An electrician must be able to change a conveyor motor from 400 V to 230 V by moving three brass links, and this part carries the six terminals inside the motor's earthed aluminium box. Measured from its centre, the terminals are M5 x 20 brass hexagon screws, standing as studs at 0 and ±20 mm lengthwise and ±10 mm across, with heads 8 mm across flats and 3.5 mm high underneath; the links are 11 mm wide with holes 20 mm apart, and two 9 mm posts in the box, tapped M4, support the part at ±31 mm on the long axis. Neighbouring fittings leave 81 mm of length and the box 88 mm of width, the stud nuts are tightened with 2.5 N m in a warm, vibrating box, and 1,500 motors a year take one each.

The nuts will be loosened and tightened on site with one spanner, so the studs mustn't turn. Each head sits in a hexagonal pocket, 8.4 mm across flats, in the underside. The pocket is 4 mm deep, which sinks the live head 0.5 mm below the surface.

Bakelite insulates and, as a thermoset, hardly creeps under a tightened nut when warm. It is pressed from powder in a heated mould that forms pockets and holes together, all with 1° of draft.

The 20 mm pitch is the same along and across, so the same links serve star and delta. Parallel links then stand 20 - 11 = 9 mm apart. On the board's surface, the earthed M4 screws' 8 mm heads would lie 5 mm from the links in star, but only 1.5 mm in delta. A 230 V network without an earthed neutral can put its full voltage across that gap, for which 3 mm of air is usual, so plain holes would fall 1.5 mm short. Each M4 hole therefore has a counterbore in the top, 9 mm wide and 4 mm deep, and takes an M4 x 16 screw, which passes through the 6 mm left and reaches 10 mm into its post. The 3.1 mm high head lies 0.9 mm below the surface; nuts and cable rings hold the links 3.3 mm above it, which leaves 4.2 mm of air. The board is still to be tested in delta.

The board is 76 x 42 mm and 10 mm thick, which leaves 6 mm of material above each pocket to take the stud's clamping force.

The part in build123d (millimetres):

```python
"""Terminal board."""

import math
from build123d import *

cast_draft = 1.5
board_length = 76
board_width = 42
board_thickness = 10
board_screw_span = 62
board_counterbore_d = 9
board_counterbore = 4  # sinks the earthed screws' heads away from the links in delta
stud_pitch = 20
stud_pocket = 4
clearance = {3: 3.4, 4: 4.5, 5: 5.5, 6: 6.6, 10: 11}
spanner = {5: 8, 6: 10, 10: 16}
ABOVE = (Align.CENTER, Align.CENTER, Align.MIN)


def tan(degrees):
    return math.tan(math.radians(degrees))


def boss(d, height, angle=cast_draft):
    """A cast boss on z = 0, d across at its top."""
    with BuildPart() as piece:
        Cone(d / 2 + height * tan(angle), d / 2, height, align=ABOVE)
    return piece.part


board_screws = [Vector(x * board_screw_span / 2, 0) for x in (-1, 1)]
studs = [Vector(x * stud_pitch, y * stud_pitch / 2) for y in (1, -1) for x in (-1, 0, 1)]


def board_blank():
    with BuildPart() as blank:
        with BuildSketch():
            RectangleRounded(board_length, board_width, 5)
        extrude(amount=board_thickness, taper=1)
    return blank.part


with BuildPart() as board:
    add(board_blank())
    with BuildSketch():  # pockets keep the studs' heads from turning
        with Locations(*studs):
            RegularPolygon(spanner[5] / 2 + 0.2, 6, major_radius=False)
    extrude(amount=stud_pocket, taper=1, mode=Mode.SUBTRACT)
    for d, places in ((5.2, studs), (clearance[4], board_screws)):
        with Locations(*places):
            add(boss(d, board_thickness, 1), mode=Mode.SUBTRACT)
    with Locations(*[Location(place + (0, 0, board_thickness), (180, 0, 0)) for place in board_screws]):  # these open toward the top
        add(boss(board_counterbore_d, board_counterbore, 1), mode=Mode.SUBTRACT)

result = board.part
```
